- Joins a milk tank to a hand-turned tap plug, and lets the milk fall onto a float that throttles it.
- Datum: the plug's upright axis, at the height of its port.
- Plug: cone of 1 in 7 on diameter, 16.6 mm across at height 11, ending at −7.5. Its port is 9 mm; milk enters from the side and leaves below.
- The plug has a 3 mm stop pin at height 9.6, which reaches radius 10.6. It stands 30° from the tank's side when open and at 120° when shut.
- Tank: upright wall of 113 mm radius, 0.8 mm thick, 44 mm from the axis, with a 12 mm hole. Below −6.8 it bends, 3.2 mm in radius outside, into the floor at −10.
- Float: flat top, 84 mm across. It must close the outlet at −30.
- Milk at up to 1.5 kPa; washed daily.
- 1,500 a year.

One brass casting makes the upright barrel and the level stub to the tank. Brass casts cleanly, solders to stainless steel and laps well against a plug.

**Seat.** The conical bore matches the plug and runs 2 mm past its lower end, which leaves the plug room to sink as it is lapped. As drawn, though, lapping wears a step there, because the bore below the plug stays narrower, and the step can come to hold the plug off its seat. Before the tap is made, the bore must be opened to a straight 14.1 mm from −9.5 up to −6.5, where it meets the cone; the plug, 13.96 mm across at its end, then runs 1 mm past its seat, and 2 mm of seat remain below the port. The barrel is 21.2 mm across at the top, which leaves 2.3 mm of wall.

**Stop.** A quarter of the top edge is cut away, 3.5 mm deep. Its two faces meet the pin at open and shut, and the plug still lifts straight out.

**Outlet.** Below the seat an 11 mm bore leads to the mouth at −30. The mouth's inner edge is its lowest point, so the float meets a narrow ring.

**Stub.** It has a 9 mm bore like the port. At the tank it widens to a 17 mm shoulder for the solder, and an 11.9 mm spigot centres it in the hole. The tank's wall curves away from the shoulder by 0.3 mm at its sides and, at the bend to the floor, by 0.5 mm at its lowest point, which solder fills.

The model, in FreeCAD:

```python
"""Tap body."""

import FreeCAD as App
import Part
from FreeCAD import Vector

SMALL_PIN = 3
TANK_X = 157
TANK_FOOT = 113
TAP_TOP, TAP_MOUTH, TAP_BORE, PLUG_R, PLUG_TAPER, PLUG_END = 11, -30, 9, 8.3, 1 / 14, -7.5
MOUTH_BORE = 11
STOP_WAY = 30
STOP_R = 10.6

X_AXIS = Vector(1, 0, 0)
Z_AXIS = Vector(0, 0, 1)


def turned(points):
    """A solid of revolution about z from (r, z) points."""
    outline = Part.makePolygon([Vector(r, 0, z) for r, z in points + points[:1]])
    return Part.Face(outline).revolve(Vector(0, 0, 0), Z_AXIS, 360)


STUB_END, SPIGOT, NOTCH_DEPTH = TANK_X - TANK_FOOT, (11.9, 2.5), 3.5


def plug_r(z):
    return PLUG_R - (TAP_TOP - z) * PLUG_TAPER


def tap_casting():
    body = turned([(0, TAP_MOUTH - 0.3), (MOUTH_BORE / 2, TAP_MOUTH), (8, TAP_MOUTH + 0.2), (8.6, -11.5), (10, -10.5), (STOP_R, TAP_TOP), (0, TAP_TOP)])
    shoulder = [e for e in body.Edges if all(abs(v.Z + 10.5) < 1e-6 for v in e.Vertexes)]
    body = body.makeFillet(1, shoulder)

    points = [(0, 0), (0, 7), (STUB_END - 7, 7), (STUB_END - 3, 8.5), (STUB_END, 8.5), (STUB_END, 0), (0, 0)]
    outline = Part.makePolygon([Vector(x, y, 0) for x, y in points])
    stub = Part.Face(outline).revolve(Vector(0, 0, 0), X_AXIS, 360)
    neck = [e for e in stub.Edges if all(abs(v.X - (STUB_END - 7)) < 1e-6 for v in e.Vertexes)]
    stub = stub.makeFillet(6, neck)
    return body.fuse(stub)


def tap_bore():
    low = PLUG_END - 2
    return turned([(0, TAP_MOUTH - 1), (MOUTH_BORE / 2, TAP_MOUTH - 1), (MOUTH_BORE / 2, low), (plug_r(low), low), (PLUG_R, TAP_TOP), (0, TAP_TOP)])


def stop_notch():
    """The quarter turn of the plug's pin, at the back of the tap."""
    w = SMALL_PIN / 2
    notch = Part.makeBox(14 + w, 14 + w, NOTCH_DEPTH, Vector(-w, -w, TAP_TOP - NOTCH_DEPTH))
    notch.rotate(Vector(0, 0, 0), Z_AXIS, STOP_WAY)
    return notch


spigot = Part.makeCylinder(SPIGOT[0] / 2, SPIGOT[1], Vector(STUB_END, 0, 0), X_AXIS)
stub_bore = Part.makeCylinder(TAP_BORE / 2, STUB_END + 3, Vector(0, 0, 0), X_AXIS)

result = (
    tap_casting()
    .fuse(spigot)
    .cut(stub_bore)
    .cut(tap_bore())
    .cut(stop_notch())
    .removeSplitter()
)
Part.show(result)
```
